- Locks the folding joint in a drone's arm; turned by hand, with no tools, before and after each day's flying.
- Datum: the joint plane, z = 0, on the arm's axis.
- Fixed half (z < 0): 43 mm knuckle, then a male M45 × 1.5 thread from z = −13 to −23.
- Folding half (z > 0): 43 mm knuckle up to z = 16.5, then a 40 mm barrel up to a collar at z = 73. An O-ring of 1.5 mm cord lies at z = 19 in a groove 37.6 mm across; it should drag, to stop loosening.
- The part stays on the folding half and must slide clear of the joint.
- A hose passes with its near side 29 mm from the axis.
- Load: 59 N m of bending at full thrust, with vibration.
- Grit, pesticide, washing.
- 1,800 a year.

This is a union nut. It screws onto the fixed half, and an inner shoulder at z = 16.5 pulls on the back of the other knuckle, so both halves are gripped all round. At 59 N m the pull is about 2.7 kN over the knuckle's 21.5 mm radius.

It is 44 mm long, from z = −23 to 21. Slid back 52 mm, it meets the collar with its open end past the knuckle, so the arm is free to fold. The lip's bore is 40.3 mm, which squeezes the O-ring by a tenth.

The body is 50 mm across, with a 54 mm ring over the thread that stays inside the hose. Twelve milled flutes give grip. Even with the outside taken at the flutes' floor, 48 mm, bending gives only 24 MPa over the 45 mm thread. It is turned from 6061-T6 tube and hard anodised, because the thread works in grit.

CAD program (build123d, mm):

```python
"""Lock sleeve."""

from math import cos, radians, sin, tan
from build123d import *

CENTRE = [(0, 0)]
STANDING = (Align.CENTER, Align.CENTER, Align.MIN)


def polar(r, angle):
    return r * cos(radians(angle)), r * sin(radians(angle))


def lean(height, angle):
    return height * tan(radians(angle))


LOCK_THREAD = 45
LOCK_TO = -23
SHOULDER = 16.5
BARREL_D = 40
SLEEVE_D, SLEEVE_RING_D, SLEEVE_END, SLEEVE_BORE = 50, 54, 21, 43.4
FLUTES, FLUTE_R, FLUTE_AT, FLUTE_END = 12, 6, 30, 13
SLEEVE_PROFILE = [(23, LOCK_TO), (SLEEVE_BORE / 2, LOCK_TO + 1.3), (SLEEVE_BORE / 2, SHOULDER), (BARREL_D / 2 + 0.55, SHOULDER),
                  (BARREL_D / 2 + 0.15, SHOULDER + 1), (BARREL_D / 2 + 0.15, SLEEVE_END),
                  (SLEEVE_D / 2 - 1.5, SLEEVE_END), (SLEEVE_D / 2, SLEEVE_END - 1.5), (SLEEVE_D / 2, LOCK_TO + 10), (SLEEVE_RING_D / 2, LOCK_TO + 8),
                  (SLEEVE_RING_D / 2, LOCK_TO + 1), (SLEEVE_RING_D / 2 - 1, LOCK_TO)]
SLEEVE_THREAD_L = 13


def half_section(profile):
    """The (radius, z) outline of a round piece."""
    with BuildSketch(Plane.XZ) as sketch:
        with BuildLine():
            Polyline(*profile, close=True)
        make_face()
    return sketch.sketch


def posts(spots, d, z0, z1, draft=0.0, mode=Mode.ADD):
    """Upright pins or holes, d across at z0, that narrow toward z1 by the draft."""
    height = abs(z1 - z0)
    with Locations(*[Plane(origin=(x, y, z0), z_dir=(0, 0, z1 - z0)) for x, y in spots]):
        if draft:
            Cone(d / 2, d / 2 - lean(height, draft), height, align=STANDING, mode=mode)
        else:
            Cylinder(d / 2, height, align=STANDING, mode=mode)


with BuildPart() as sleeve:
    revolve(half_section(SLEEVE_PROFILE), Axis.Z)
    posts(CENTRE, LOCK_THREAD, LOCK_TO, LOCK_TO + SLEEVE_THREAD_L, mode=Mode.SUBTRACT)
    posts([polar(FLUTE_AT, k * 360 / FLUTES) for k in range(FLUTES)], 2 * FLUTE_R, LOCK_TO, FLUTE_END, mode=Mode.SUBTRACT)

result = sleeve.part
```
